The handwheel of a rotary table is held on its shaft by one screw at the end. This part passes the screw's pull on to the hub.

- The hub's end face is 21 mm across, with a 12 mm bore. A keyway, 4 mm wide, is open at this face and reaches 7.8 mm from the axis.
- The shaft ends 0.5 mm below the hub's face and has an M5 thread in its centre, 11 mm deep.
- The screw is an M5 × 12 cap screw with an 8.5 mm head. At least 8 mm of it must engage.
- The hub must be drawn tight against a shoulder at its far end, without play.
- Chips should not get into the keyway.
- The operator's hand passes close to it, and coolant reaches it.
- 1,500 a year.

The washer has to bridge the 12 mm bore and press on the hub alone. Since the shaft ends 0.5 mm below the hub's face, a flat underside does that and the screw draws the hub tight.

Its diameter comes from the keyway, whose corners reach √(7.8² + 2²) = 8.05 mm from the axis. At 17 mm across the washer covers them by 0.45 mm and closes the slot to chips. It also stays inside the hub's 21 mm face.

It is 3 mm thick in the middle, which leaves 12 − 3 − 0.5 = 8.5 mm of screw in the shaft. The top keeps a flat 10 mm across for the 8.5 mm screw head, then slopes down to a rim 1 mm thick, so no tall edge stands in the way of the hand. The hole is 5.5 mm, for an M5 screw.

The washer is turned from free-cutting steel bar and blackened.

The part in FreeCAD (millimetres):

```python
"""End washer."""

import FreeCAD as App
import Part
from FreeCAD import Vector

WASHER_D, WASHER_T, WASHER_BORE = 17, 3, 5.5


def half_section(*corners):
    """The section of a turned piece, from corners (diameter, z)."""
    points = [Vector(d / 2, 0, z) for d, z in corners]
    return Part.Face(Part.makePolygon(points + points[:1]))


washer = half_section(
    (WASHER_BORE, 0), (WASHER_D, 0), (WASHER_D, 1), (10, WASHER_T), (WASHER_BORE, WASHER_T)
).revolve(Vector(0, 0, 0), Vector(0, 0, 1), 360)

result = washer
Part.show(result)
```
